On the lower end of a toy's 2 mm knurled steel shaft sits the pinion that drives the wheel axle, and it also has to stop the steering turret from dropping off when the toy is lifted. Measured upward from the shaft's end, the axle lies at -6 mm and carries a 15-tooth crown gear of module 0.8, made for a 10-tooth pinion, with teeth between -0.1 and 1.5 mm; the turret's roof starts at 7.9 mm, and its 5.1 mm bore runs up to 14.2 mm. The shaft turns at about 300 rpm with up to 38 mN m, the turret turns round the pinion, and the pinion is pushed on from below by hand press, 150,000 times a year.

Three jobs share one axis: drive the crown, carry the turret, and grip the shaft. A single acetal moulding does all three and needs no separate clip.

The lower 7 mm is the 10-tooth pinion. At 38 mN m the teeth take 38/4 = 9.5 N over the crown's 1.6 mm of width, about 25 MPa in bending, which acetal bears for the moments before a clutch slips.

Above the teeth, a 10.2 mm flange ends 0.2 mm under the turret's roof. In normal running it doesn't rub, and when the toy is lifted it carries the turret. A 4.9 mm journal goes on up inside the bore.

The shaft enters this journal with play and meets the tight bore of 1.92 mm only for the last 5.5 mm, so it is straight before pressing starts. It stops on the bore's floor, which sets the height without a gauge. A 1.2 mm vent lets the air out.

CAD program (CadQuery, mm):

```python
"""Turret pinion. Its flange carries the turret when the toy is lifted. The shaft slides in as far as the teeth, and is pressed down to the floor of the bore.

z = 0 is the pinion's lower face, 1 mm below the shaft's end. SLEEVE_TOP, TOWER_Z, SHAFT_Z, PINION_Z and PINION_SHOULDER are heights over the floor under the toy.
"""

import math
import cadquery as cq

RIB_DRAFT = 0.6
PIN_D, PLAY, GRIP = 2.0, 0.15, 0.08  # steel shafts; bores run on them with play, or grip a knurl
RUN_D, PRESS_D = PIN_D + PLAY, PIN_D - GRIP
SLEEVE_TOP = 33.4
BORE_FLOOR = 1
AXLE_STAGE = (0.8, 10, 15)
SHIFT, BACKLASH = 0.3, 0.2  # in modules
TOWER_Z = 72
SHAFT_Z = (19, TOWER_Z + 0.5)  # the shaft's lower and upper ends; the anvil of the press takes the upper one
PINION_Z, PINION_W, PINION_GRIP, PINION_SHOULDER, JOURNAL_D = SHAFT_Z[0] - BORE_FLOOR, 7, 5.5, 26.7, 5


def sin(degrees):
    return math.sin(math.radians(degrees))


def cos(degrees):
    return math.cos(math.radians(degrees))


def tan(degrees):
    return math.tan(math.radians(degrees))


def polar(radius, angle):
    return radius * cos(angle), radius * sin(angle)


def turned(*points):
    """A profile (radius, z), turned about z."""
    return cq.Workplane("XZ").polyline(points).close().revolve(360, (0, 0), (0, 1))


def peg(d, root, tip):
    """A drafted boss along z, d across at its tip."""
    return turned((0, root), (d / 2 + (tip - root) * tan(RIB_DRAFT), root), (d / 2, tip), (0, tip))


def pilot(mouth, floor, d):
    """A drafted hole, d across 3 mm in, with a lead-in at its mouth; here the shaft enters it with play."""
    r = lambda z: d / 2 + (3 - (mouth - z)) * tan(RIB_DRAFT)
    return turned(
        (0, mouth + 0.3),
        (r(mouth) + 0.3, mouth + 0.3),
        (r(mouth) + 0.3, mouth),
        (r(mouth - 0.3), mouth - 0.3),
        (r(floor), floor),
        (0, floor),
    )


def half_tooth(module, teeth, shift, radius):
    """Half the angle that a 20 degree involute tooth takes up at that radius."""
    involute = lambda a: math.tan(a) - a
    base = module * teeth / 2 * cos(20)
    return math.degrees((math.pi / 2 + 2 * shift * tan(20) - BACKLASH / 2) / teeth + involute(math.radians(20)) - involute(math.acos(min(base / radius, 1))))


def spur(module, teeth, width):
    """A spur pinion with a tooth on +x, shifted out."""
    pitch = module * teeth / 2
    root, tip = pitch + (SHIFT - 1.2) * module, pitch + (SHIFT + 0.9) * module
    start = pitch * cos(20)
    flank = [(r, half_tooth(module, teeth, SHIFT, r)) for r in (start, (start + tip) / 2, tip)]
    foot = flank[0][1]
    gear = cq.Workplane("XY").moveTo(*polar(root, -foot))
    for k in range(teeth):
        middle = k * 360 / teeth
        up, down = ([polar(r, middle + hand * a) for r, a in flank] for hand in (-1, 1))
        gear = (
            gear.lineTo(*up[0])
            .threePointArc(up[1], up[2])
            .lineTo(*down[2])
            .threePointArc(down[1], down[0])
            .lineTo(*polar(root, middle + foot))
            .lineTo(*polar(root, middle + 360 / teeth - foot))
        )
    return gear.close().extrude(width)


shoulder, top = PINION_SHOULDER - PINION_Z, SLEEVE_TOP - 0.6 - PINION_Z
result = (
    spur(AXLE_STAGE[0], AXLE_STAGE[1], PINION_W)
    .union(peg(2 * JOURNAL_D + 0.2, PINION_W, shoulder))
    .union(peg(JOURNAL_D - 0.1, shoulder, top))
    .cut(pilot(top, BORE_FLOOR + PINION_GRIP, RUN_D + 0.05))
    .faces(">Z")
    .workplane(origin=(0, 0, top))
    .cboreHole(1.2, PRESS_D, top - BORE_FLOOR)
)
```
